A reducer's output carrier has two flanges, with two orbiting discs between them. This is the motor-side one, and it must hold the other at a distance of 26.3 mm. Heights run outward from its inner face; "±" means mirrored about X and Y.

- Other flange: M14 screws on a 110 mm circle (±40°), reaching in 20 mm; 6 × 22 dowels on 120 (±25°), pressed in 10 mm.
- Disc windows: radius 13 round each screw, 6.5 round each dowel; orbit 0.45.
- Main rollers: 9 mm, on 159; thrust face at 8.85; case bore 168.
- Shaft rollers: 8 mm, on 50, heights 12.4–20.4; SB 58 ring from 21.4.
- Sliding cross: top at 10.05, hub 78, span 130, 5 × 10 mm rollers with 0.3 mm edges in a 38 mm guide along X.
- Disc lugs: to X 27.5, Y 62, height 9.7.
- Outer face below 26.8.
- 2,225 N m in an emergency; 2,000 yearly.

Separate spacers would add four joints to the torque path, so the four posts are forged in one with the flange. The steel is 100Cr6, because the rollers run on it directly; it is turned, milled, tapped, hardened and ground.

Each post is pear-shaped: 24 mm across round its screw and 11 mm round its dowel. That leaves 1 mm to the disc window, and 0.55 mm at full orbit. In an emergency a post carries 2,225 / (4 × 0.055) = 10.1 kN. Held at both ends, it bends at roughly 110 MPa.

The posts' ends are ground to 26.3 mm, which sets the main bearing's preload. A groove 0.3 mm deep round each foot lets the wheel run out. The threads are 23 mm deep for 20 mm of screw.

The raceway is 149.996 mm for 0.004 mm of play, and the 58 mm bore carries the shaft rollers. The pocket for cross and lugs is 10.2 mm deep, with a 0.5 mm radius at its floor. Along the guide's walls that radius is too large for the cross's rollers: one that drifts against the floor would foul it by 0.04 mm, and the guide has at most 0.001 mm of play. So a run-out groove, 0.4 mm deep and 0.6 mm high, takes the radius's place round the foot of the guide channel.

The part in FreeCAD (millimetres):

```python
"""Rear flange."""

import math
import FreeCAD as App
import Part
from FreeCAD import Vector

CASE_D = 200  # the case's outside; here only a length that reaches past the bay
LEAD_IN = 0.5
ROLLER_LEAD_IN = 0.8  # on each edge that is lowered over loose rollers
RELIEF_W, RELIEF = 1, 0.4  # wheel run-out where the main raceway meets the thrust face
THREADS = {4: (0.7, 3.3, 8, 11), 6: (1, 5, 12, 15), 8: (1.25, 6.8, 12, 16), 14: (2, 12, 23, 29)}
DRILL_POINT = 140
MID = 40  # height of the plane between the discs
TOOTH_BAND_W = 26
DISC_T = 13
DISC_GAP = 0.1  # between the discs, and to each flange
POST_H = 2 * DISC_T + 3 * DISC_GAP  # ground to set the main bearing's preload
MAIN_PCD = 159
MAIN_ROLLER_D = 9
MAIN_PLAY = 0.004  # radial, set by the gauge of the upright rollers
FLANGE_RACE_D = MAIN_PCD - MAIN_ROLLER_D - MAIN_PLAY
FLANGE_D = 167
FACE_CHAMFER = 0.8
REAR_SUNK = 1
REAR_Z = MID - POST_H / 2
REAR_T = REAR_Z - REAR_SUNK
THRUST_H = TOOTH_BAND_W / 2 + MAIN_ROLLER_D - POST_H / 2
BORE_D = 58  # H6; the shaft rollers run on it
BORE_CHAMFER = 1
POST_PCD, POST_ANGLE = 110, 40
POST_D = 24
POST_NOSE_D = 11
POST_RELIEF_W, POST_RELIEF = 6, 0.3  # wheel run-out round each post's foot
BOLT_D = 14
BOLT_HOLE_D = 15  # the other flange's screw holes; here the mouth of the threads' countersink
DOWEL_PCD, DOWEL_ANGLE = 120, 25
DOWEL_D = 6
DOWEL_SEAT_D = DOWEL_D - 0.01  # ground; 0.018 tight on an m6 dowel
DOWEL_SUNK = 10
CROSS_HUB_D = 78
ARM_W = 28  # between the roller tracks
CROSS_ROLLER_D = 5
ROW_AT = 49
GUIDE_W = ARM_W + 2 * CROSS_ROLLER_D  # ground within 0.005, as the arms are; the rollers' gauge leaves 0 to 0.001 of play
LUG_R = 2
POCKET_DEPTH = 10.2
CHANNEL_L = 135
BAY_W, BAY_D = 59, 140
HUB_ROOM_D = CROSS_HUB_D + 2
POCKET_R = 5.5
FLOOR_R = 0.5  # at the foot of posts and pocket walls, but for the guide channel's
GUIDE_RELIEF_H, GUIDE_RELIEF = 0.6, 0.4  # wheel run-out round the guide channel's foot; it clears the rollers' edges
SHOULDER_H = 25.5
SHAFT_ROLLER_L = 8
END_PLAY = 0.03
SHIM_T = 1
RING_D = 59.2
RING_T = 1.5
RING_GROOVE_W = 1.6
SHIM_H = SHOULDER_H + SHAFT_ROLLER_L + 2 * END_PLAY
RING_H = SHIM_H + SHIM_T
RING_GROOVE_H = RING_H + RING_T - RING_GROOVE_W - POST_H / 2

Z_AXIS = Vector(0, 0, 1)


def polar(pcd, angle):
    return Vector(pcd / 2 * math.cos(math.radians(angle)), pcd / 2 * math.sin(math.radians(angle)), 0)


def mirrored(pcd, angles):
    return [polar(pcd, a) for a in sorted({b % 360 for a in angles for b in (a, 180 - a, 180 + a, -a)})]


POSTS = mirrored(POST_PCD, [POST_ANGLE])
DOWELS = mirrored(DOWEL_PCD, [DOWEL_ANGLE])


def point_h(d):
    """Height of a drill's point."""
    return d / 2 / math.tan(math.radians(DRILL_POINT / 2))


def turned(*corners):
    """A profile of (diameter, height) corners, revolved about Z."""
    points = [Vector(d / 2, 0, z) for d, z in corners]
    profile = Part.Face(Part.makePolygon(points + points[:1]))
    return profile.revolve(Vector(0, 0, 0), Z_AXIS, 360)


def relief(d, shoulder, way):
    """Corners of the groove that ends a raceway at its shoulder; the raceway lies on the side `way`."""
    bottom = d - 2 * RELIEF
    return [(d, shoulder + way * RELIEF_W), (bottom, shoulder + way * RELIEF_W), (bottom, shoulder)]


def tapped_hole(size, mouth):
    """A countersunk blind thread, down from z = 0."""
    _, core, depth, drilled = THREADS[size]
    return turned((0, 0), (mouth, 0), (size, (size - mouth) / 2), (size, -depth), (core, -depth),
                  (core, -drilled), (0, -drilled - point_h(core)))


def pin_hole(d, mouth, depth):
    """A countersunk blind dowel hole, down from z = 0."""
    return turned((0, 0), (mouth, 0), (d, (d - mouth) / 2), (d, -depth), (0, -depth - point_h(d)))


def post_outlines(z, grow=0):
    """The four pear-shaped posts at height z, each round its bolt and its dowel."""
    big, small = POST_D / 2 + grow, POST_NOSE_D / 2 + grow
    outlines = []
    for post, pin_at in zip(POSTS, DOWELS):
        bolt, dowel = post + Vector(0, 0, z), pin_at + Vector(0, 0, z)
        length = (dowel - bolt).Length
        way = (dowel - bolt) * (1 / length)
        spread = math.degrees(math.acos((big - small) / length))
        left = App.Rotation(Z_AXIS, spread).multVec(way)
        right = App.Rotation(Z_AXIS, -spread).multVec(way)
        outlines.append(Part.Face(Part.Wire([
            Part.Arc(bolt + left * big, bolt - way * big, bolt + right * big).toShape(),
            Part.LineSegment(bolt + right * big, dowel + right * small).toShape(),
            Part.Arc(dowel + right * small, dowel + way * small, dowel + left * small).toShape(),
            Part.LineSegment(dowel + left * small, bolt + left * big).toShape(),
        ])))
    return outlines


def block(length, width, height, z=0):
    """A box centred on the Z axis, up from z."""
    return Part.makeBox(length, width, height, Vector(-length / 2, -width / 2, z))


def upright_edges(shape):
    return [e for e in shape.Edges if e.BoundBox.ZLength > 0.1]


def from_axis(edge):
    return math.hypot(edge.CenterOfMass.x, edge.CenterOfMass.y)


def cross_pocket():
    """A flange's room for the cross: the guide channel along X, the bay for the disc's lugs along Y, and a round for the hub."""
    bay = Part.makeCylinder(BAY_D / 2, POCKET_DEPTH).common(block(BAY_W, CASE_D, POCKET_DEPTH))
    channel = block(CHANNEL_L, GUIDE_W, POCKET_DEPTH)
    hub_room = Part.makeCylinder(HUB_ROOM_D / 2, POCKET_DEPTH)
    pocket = bay.fuse(channel).fuse(hub_room).removeSplitter()
    pocket = pocket.makeFillet(LUG_R, [e for e in upright_edges(pocket) if from_axis(e) < ROW_AT])
    pocket = pocket.makeFillet(POCKET_R, [e for e in upright_edges(pocket) if from_axis(e) > ROW_AT])
    pocket = pocket.makeFillet(FLOOR_R, [e for e in pocket.Edges if e.CenterOfMass.z > POCKET_DEPTH - 0.001])

    run_out = block(CHANNEL_L + 2 * GUIDE_RELIEF, GUIDE_W + 2 * GUIDE_RELIEF, GUIDE_RELIEF_H,
                    POCKET_DEPTH - GUIDE_RELIEF_H)
    run_out = run_out.makeFillet(POCKET_R + GUIDE_RELIEF, upright_edges(run_out))
    return pocket.fuse(run_out).removeSplitter()


def flange_body(thickness, *outer_end):
    """What both flanges share: main raceway, shaft raceway and snap ring groove."""
    return turned(
        (BORE_D + 2 * LEAD_IN, 0), (FLANGE_RACE_D - 2 * ROLLER_LEAD_IN, 0), (FLANGE_RACE_D, ROLLER_LEAD_IN),
        *relief(FLANGE_RACE_D, THRUST_H, -1), (FLANGE_D, THRUST_H), *outer_end,
        (BORE_D + 2 * BORE_CHAMFER, thickness), (BORE_D, thickness - BORE_CHAMFER),
        (BORE_D, RING_GROOVE_H + RING_GROOVE_W), (RING_D, RING_GROOVE_H + RING_GROOVE_W),
        (RING_D, RING_GROOVE_H), (BORE_D, RING_GROOVE_H),
        (BORE_D, POCKET_DEPTH + LEAD_IN), (BORE_D + 2 * LEAD_IN, POCKET_DEPTH))


thread, pin = tapped_hole(BOLT_D, BOLT_HOLE_D), pin_hole(DOWEL_SEAT_D, DOWEL_D + 2 * LEAD_IN, DOWEL_SUNK)

flange = flange_body(REAR_T, (FLANGE_D, REAR_T - FACE_CHAMFER), (FLANGE_D - 2 * FACE_CHAMFER, REAR_T))
flange = flange.cut(cross_pocket())
for outline in post_outlines(0, POST_RELIEF_W):
    flange = flange.cut(outline.extrude(Vector(0, 0, POST_RELIEF)))

feet = post_outlines(POST_RELIEF)
for foot in feet:
    flange = flange.fuse(foot.extrude(Vector(0, 0, -POST_H - POST_RELIEF)))
flange = flange.removeSplitter()
foot_centres = [e.CenterOfMass for foot in feet for e in foot.Edges]
flange = flange.makeFillet(FLOOR_R, [e for e in flange.Edges
                                     if any((e.CenterOfMass - c).Length < 0.001 for c in foot_centres)])

for hole, places in ((thread, POSTS), (pin, DOWELS)):
    upturned = hole.rotated(Vector(0, 0, 0), Vector(1, 0, 0), 180)
    for place in places:
        flange = flange.cut(upturned.translated(place + Vector(0, 0, -POST_H)))

result = flange
Part.show(result)
```
